For a hand-held teach pendant we need the part that fingers press: sixteen keys over a circuit board, used with gluey hands. 300 a year.

Heights count from the board's top, positions from the middle of the key field. The switches stand 16 mm apart both ways, four by four, each 6 x 6 and 5 high, and close after 0.25 mm. The shell above has windows of 13.8 x 12.8 mm at the same places, and its surface there is at 7.8. Two ribs in the shell, at x ±33.5 and 60 long, come down to 1.5 above the board and can hold something there. Screw bosses, 5 across, stand on the board at x ±30, y ±36.

Keys should stand a little proud, have about 1 mm of travel, come back by themselves and not rattle. Spilt glue shouldn't run straight onto the switches.

Sixteen loose caps would need guides and springs. A single silicone moulding does it all: a mat, 70 x 64 mm, with the keys standing on it. The mat also closes the windows from below, so a spill stays off the switches. It is 1.5 mm thick, as the ribs ask, and its 64 mm fit between the screw bosses.

Each key is 13 x 12 mm at its foot, at least 0.4 mm clear of its window all round, and reaches 9 mm, so it stands 1.2 mm proud. Round the foot the mat thins to a 0.5 mm web. That web holds the key's foot 1 mm above the board, and springs the key back. A full press pushes 0.18 cm3 of air aside, a third of what lies under one key. Shut in, that air would push back with up to 9 N, and what escaped would leave a suction that slows the return. So grooves 2 mm wide and 0.3 mm deep run in the mat's underside, from each key's recess to its neighbours'. All sixteen recesses share the air, and the push stays under 0.5 N. They stay clear of the mat's edge, to keep glue out.

The key is hollow, to clear the switch. Inside hangs a 4 mm plunger that ends 0.6 mm above the switch, so contact comes after 0.85 mm and nothing is pressed at rest. The switch's own stroke ends there too, just before the foot meets the board at 1 mm, and only squeezed rubber goes further. With the plunger 0.2 mm above the switch, the key would stop after 0.45 mm, less than half of the 1 mm asked. Keys and hollows have 2 degrees of draft, and the mould parts at the mat's underside.

The model, in CadQuery:

```python
"""Keypad. z = 0 is the board's top; the middle of the key field is at x = 0, y = 56."""

import math
import cadquery as cq

BOARD_T = 1.6
PENDANT_H = 28
KEYPAD_Y, KEYPAD_T, KEY, KEY_HOLLOW, KEY_WEB = 56, 1.5, (13, 12), 6.5, 0.5
SWITCH_H, KEY_PLAY, PLUNGER_D = 5, 0.6, 4  # the switch closes after the key has sunk 0.85 mm, and stops the plunger there
GROOVE_L, GROOVE_W, GROOVE_DEEP = 48, 2, 0.3  # from the first key's middle to the last's, so clear of the mat's edge
KEYS = [(16 * i - 24, KEYPAD_Y + 16 * j - 24) for j in range(4) for i in range(4)]
DRAFT = 1
PENDANT_BOARD_Z = 18


def drafted(d, root, tip, points):
    """Moulded bosses that hang from root down to tip and are d across at the tip."""
    height = root - tip
    boss = cq.Solid.makeCone(d / 2, d / 2 + height * math.tan(math.radians(DRAFT)), height, pnt=cq.Vector(0, 0, tip))
    return cq.Workplane("XY").pushPoints(points).eachpoint(lambda loc: boss.moved(loc))


def pads(width, height, radius, points):
    return cq.Sketch().push(points).rect(width, height).reset().vertices().fillet(radius)


keypad = (
    cq.Workplane("XY", origin=(0, KEYPAD_Y, 0))
    .box(70, 64, KEYPAD_T, centered=(True, True, False))
    .edges("|Z")
    .fillet(3)
)
keys = (
    cq.Workplane("XY", origin=(0, 0, KEYPAD_T))
    .placeSketch(pads(*KEY, 2, KEYS))
    .extrude(PENDANT_H + 0.6 - PENDANT_BOARD_Z - BOARD_T - KEYPAD_T, taper=2)
)
hollows = cq.Workplane("XY").placeSketch(pads(KEY[0] - 2.4, KEY[1] - 2.4, 1, KEYS)).extrude(KEY_HOLLOW, taper=2)  # over the board's switches
recesses = cq.Workplane("XY").placeSketch(pads(KEY[0] + 2.2, KEY[1] + 2.2, 3, KEYS)).extrude(KEYPAD_T - KEY_WEB, taper=2)  # leaves a web on which each key sinks
keypad = keypad.union(keys).cut(hollows).cut(recesses)

# let air pass from recess to recess
rows = cq.Workplane("XY").pushPoints([(0, y) for _, y in KEYS[::4]]).rect(GROOVE_L, GROOVE_W).extrude(GROOVE_DEEP)
columns = cq.Workplane("XY").pushPoints([(x, KEYPAD_Y) for x, _ in KEYS[:4]]).rect(GROOVE_W, GROOVE_L).extrude(GROOVE_DEEP)
keypad = keypad.cut(rows).cut(columns)

keypad = keypad.union(drafted(PLUNGER_D, KEY_HOLLOW, SWITCH_H + KEY_PLAY, KEYS))

result = keypad
```
